- Ties a toothed belt to the carriage that it pulls, and backs both belt ends where they meet.
- Datum: x = 0 at the belt's back, growing away from the loop; y along the belt from the joint; z down from the carriage's underside.
- Belt: 15 wide, z 8.5 to 23.5.
- Carriage: 3.4 holes at x 3, y ±6.
- A toothed jaw presses the belt from the other side; it has 3.4 holes at y ±12, z 4.3.
- Guide blocks stand at x 6.6, and the bed's surface at z 23.
- A pulley with 14 mm flange radius comes within 33 of the joint.
- Pull along y: 170 N at peak, either way.
- Three per machine: 900 a year.

Between the belt's back and the guide block there are only 6.6 mm. A 6 mm plate leaves 0.6 mm clear and still has room for M3 threads in its upper edge. It ends 22.5 mm down, 0.5 mm above the bed, so it backs 14 of the belt's 15 mm.

The 32 mm length gives each belt end 16 mm of support and stays clear of the pulley at the end of travel.

The belt pulls 16 mm below the carriage: 170 × 16 = 2.7 N m. Tilting about the end of the plate, this loads the farther M3 screw with about 100 N, which is little for it. The two threads in the top are 9 mm deep, and two more go through the plate for the jaw.

It is milled from 6061 bar, tumbled and left bare. The threads in the top are cut in a jig.

The part in CadQuery (millimetres):

```python
"""Belt clamp. Hangs from the carriage and backs both ends of the belt.

Here the belt's back lies at x = -12.4 and the carriage's underside at z = 33; x and z run opposite to the brief's.
"""

import math
import cadquery as cq

PITCH = {3: 0.5, 4: 0.7, 5: 0.8, 6: 1.0, 8: 1.25}
DRILL_POINT = 140
BELT_R = (11.1, 12.4)
CARRIAGE_Z = 33
CLAMP_L = 32
CLAMP_T = 6
CLAMP_FOOT_Z = 10.5
CLAMP_X = -BELT_R[1] - CLAMP_T / 2
CLAMP_SCREWS_Y, JAW_SCREWS_Y, JAW_SCREW_Z = (-6, 6), (-12, 12), 28.7


def tapped(d, depth):
    """Blind threads: the pilot runs three pitches further."""
    r, end = (d - PITCH[d]) / 2, depth + 3 * PITCH[d]
    tip = end + r / math.tan(math.radians(DRILL_POINT / 2))
    return (
        cq.Workplane("XZ")
        .polyline([(0, 0), (d / 2, 0), (d / 2, -depth), (r, -depth), (r, -end), (0, -tip)])
        .close()
        .revolve(360, (0, 0, 0), (0, 1, 0))
    )


clamp = (
    cq.Workplane("XY", origin=(CLAMP_X, 0, CLAMP_FOOT_Z))
    .box(CLAMP_T, CLAMP_L, CARRIAGE_Z - CLAMP_FOOT_Z, centered=(True, True, False))
)

for y in CLAMP_SCREWS_Y:
    clamp = clamp.cut(tapped(3, 9).translate((CLAMP_X, y, CARRIAGE_Z)))

jaw_holes = (
    cq.Workplane("YZ", origin=(-BELT_R[1], 0, JAW_SCREW_Z))
    .pushPoints([(y, 0) for y in JAW_SCREWS_Y])
    .circle(3 / 2)
    .extrude(-CLAMP_T)
)
clamp = clamp.cut(jaw_holes)

result = clamp
```
